We need the pivoting plate that carries the moving jaw of a toggle-locked welding clamp, 50,000 a year.

Measure from the main pivot, y toward the jaws and x toward the fixed handle's back.

- Main pivot: 5 mm rivet at (0, 0), between cheeks 6.35 mm apart; 2,900 N.
- Toggle pivot: 5 mm rivet at (-30.5, -8), between ears 6.35 mm apart; 2,800 N.
- Jaw: a 5 mm thick fork lying square across this plate, the middle of its root at (-24, 10), leaning 24° toward -x. Its root has a notch 3.2 mm wide and 2 mm deep. It will be welded on. The work pushes it toward -x with 1,000 N, 64 mm from the root.
- Return spring: hook of 0.9 mm wire, 4.2 mm inside, at (-15, -9.5); 25 N.

The pivots get little oil and plenty of grinding dust.

The plate is 6 mm 16MnCr5, blanked from strip. It leaves 0.35 mm of side play between the cheeks, and the rivet bears at 2,900 / (5 × 6) = 97 MPa. The steel welds soft and is case-hardened with the fork. Both pivot holes are drilled to 5.15 mm, so dust and plating don't seize them.

The work pushes the fork backwards, so the seat runs 16.5 mm up its back. In front, a lip 5 mm high holds the root while it is welded and helps against prying. Round the seat the plate is coined to 3 mm, with 45° bevels on both faces. The thinned part enters the fork's notch and centres it, and the bevels give the weld depth.

The spring's lobe sits between the pivots and is also coined to 3 mm, so that the small hook can pass through its 3 mm hole and turn. The rest of the outline keeps broad metal round both eyes, with rounded corners for the blanking tool.

The model, in CadQuery:

```python
"""Jaw carrier."""

import math

import cadquery as cq

A = cq.Vector(-1, 141.5)  # carrier in the fixed handle
B = cq.Vector(-31.5, 133.5)  # moving handle on the carrier
SPRING_EYE = cq.Vector(-16, 132)
PLATE = 6  # carrier, link and support
RIVET_D = 5
PLAY, RUNNING = 0.1, 0.15  # of a rivet in the walls, and in what turns on it
FORK_T = 5
NOTCH = 2
MOVING_ROOT, MOVING_LEAN = cq.Vector(-25, 151.5), 24


def on_fork(root, lean, along, across):
    """A point of a fork's middle plane, in the side view."""
    c, s = math.cos(math.radians(lean)), math.sin(math.radians(lean))
    return root + cq.Vector(across * c - along * s, across * s + along * c)


LIP = 7
CARRIER_SEAT = [(on_fork(MOVING_ROOT - A, MOVING_LEAN, along, across), r) for along, across, r in (
    (-3.5, 7, 3), (LIP, 6, 1.5), (LIP, FORK_T / 2 + PLAY, 0.8), (NOTCH, FORK_T / 2 + PLAY, 0.5), (NOTCH, -FORK_T / 2, 0.5), (18.5, -FORK_T / 2, 0.8))]
CARRIER = [*((p.x, p.y, r) for p, r in CARRIER_SEAT),
           (-37, 24.5, 2), (-43, 11, 30), (-36.3, -17.2, 8), (-22, -11.2, 2), (-16, -13.8, 7),
           (8.5, -7.5, 8), (8.5, 9, 8)]
EYE_D, LOBE_T, LOBE_R = 3, 3, 4.5  # coined lobe for the spring's hook
SEAT_W = FORK_T + 2
SEAT_R = 1
CARRIER_BEVEL = 1.5
MOVING_SEAT = on_fork(MOVING_ROOT - A, MOVING_LEAN, -2.5, -0.5)


def outline(corners):
    """A sketch from corners (x, y, radius)."""
    points = [c[:2] for c in corners]
    sketch = cq.Sketch().polygon([*points, points[0]])
    for x, y, r in corners:
        if r:
            sketch = sketch.reset().vertices(cq.selectors.NearestToPointSelector((x, y, 0))).fillet(r)
    return sketch.reset()


def weld_bevel(root, lean, half, depth):
    """What a 45 degree bevel takes from both faces round a fork's seat."""
    out = 2 * depth
    inner = cq.Sketch().rect(SEAT_W, 30).vertices().fillet(SEAT_R).reset()
    outer = cq.Sketch().rect(SEAT_W + 2 * out, 30 + 2 * out).vertices().fillet(SEAT_R + out).reset()
    return (
        cq.Workplane("XY", origin=(0, 15, half - depth))
        .placeSketch(inner, outer.moved(cq.Location(cq.Vector(0, 0, out))))
        .loft()
        .mirror("XY", union=True)
        .rotate((0, 0, 0), (0, 0, 1), lean)
        .translate(root)
    )


def coined_carrier():
    """The carrier with its bevel and lobe, before it is drilled."""
    depth = (PLATE - LOBE_T) / 2
    carrier = (
        cq.Workplane("XY", origin=(0, 0, -PLATE / 2))
        .placeSketch(outline(CARRIER))
        .extrude(PLATE)
        .cut(weld_bevel(MOVING_SEAT, MOVING_LEAN, PLATE / 2, CARRIER_BEVEL))
    )
    for side in (1, -1):
        base = SPRING_EYE - A + cq.Vector(0, 0, side * LOBE_T / 2)
        cone = cq.Solid.makeCone(LOBE_R, LOBE_R + depth, depth, base, cq.Vector(0, 0, side))
        carrier = carrier.cut(cq.Workplane(obj=cone))
    return carrier


result = (
    coined_carrier()
    .faces(">Z")
    .workplane(origin=(0, 0, 0))
    .pushPoints([(0, 0), (B.x - A.x, B.y - A.y)])
    .hole(RIVET_D + RUNNING)
    .pushPoints([(SPRING_EYE.x - A.x, SPRING_EYE.y - A.y)])
    .hole(EYE_D)
)
```
